- Presses a copper cable of up to 185 mm² onto a bar, inside an aluminium clamp box.
- Datum: inner face of the box's front wall, on the screw's axis. The wall is 10.5 thick, tapped M12 through.
- Fully open, a pressure plate lies against this face. It is 3 thick, with a 6.2 hole countersunk to 9.2 on the cable side. It must stay on the screw, swivel freely and alone touch the cable.
- The box's floor, 28 from the datum, has an 8 mm hole in line, for a tool.
- A cover lies 29.5 outward from the datum; a 6 mm hexagon key comes through it, except at the neutral, where the cover is taken off first.
- Tightening torque 10 N m; retightened in service.
- Yearly need: 160,000.

At 160,000 a year a headed screw with a rolled thread is the natural choice, and soft C10C steel lets its tip be formed once more at assembly. The body is M12 × 28, which stays 1.5 mm below the cover when fully open. It can run in 17.5 mm with the tapped wall still full of thread.

The hexagon socket is 7 deep. A torque of 10 N m gives about 10/(0.2 × 0.012) = 4.2 kN, or some 55 MPa in the thread's core.

A hollow tip, 6 outside and 4 inside, passes through the pressure plate. A punch through the box's floor flares it to 8.2 inside the countersink. That holds the plate but leaves it free to swivel, and the flare ends 0.3 mm short of the cable.

CAD program (build123d, mm):

```python
"""Clamp screw. Its hollow tip is flared in the pressure plate's countersink, short of the cable; the plate stays free to swivel."""

from build123d import *

CLAMP_D, CLAMP_L, CLAMP_KEY, KEY_DEPTH, PAD_T = 12, 28, 6, 7, 3  # tightened to 10 N m
SPIGOT_D = 6
SPIGOT_BORE = 4
SINK = 1.5
CUT = Mode.SUBTRACT
flared = True

r, bore, neck, flare = SPIGOT_D / 2, SPIGOT_BORE / 2, SINK - PAD_T - 0.1, 1.1
tail = [(r, neck), (r + flare, neck - flare), (bore + flare, neck - flare)]
if not flared:
    tail = [(x, neck - flare * (1 + flare / (r + bore))) for x in (r, bore)]
with BuildPart() as screw:
    with BuildSketch(Plane.XZ):
        Polygon((0, CLAMP_L), (CLAMP_D / 2, CLAMP_L), (CLAMP_D / 2, 0), (r, 0), *tail, (bore, neck), (0, neck), align=None)
    revolve()
    with BuildSketch(Plane.XY.offset(CLAMP_L)):
        RegularPolygon(CLAMP_KEY / 2, 6, major_radius=False)
    extrude(amount=-KEY_DEPTH, mode=CUT)

result = screw.part
```
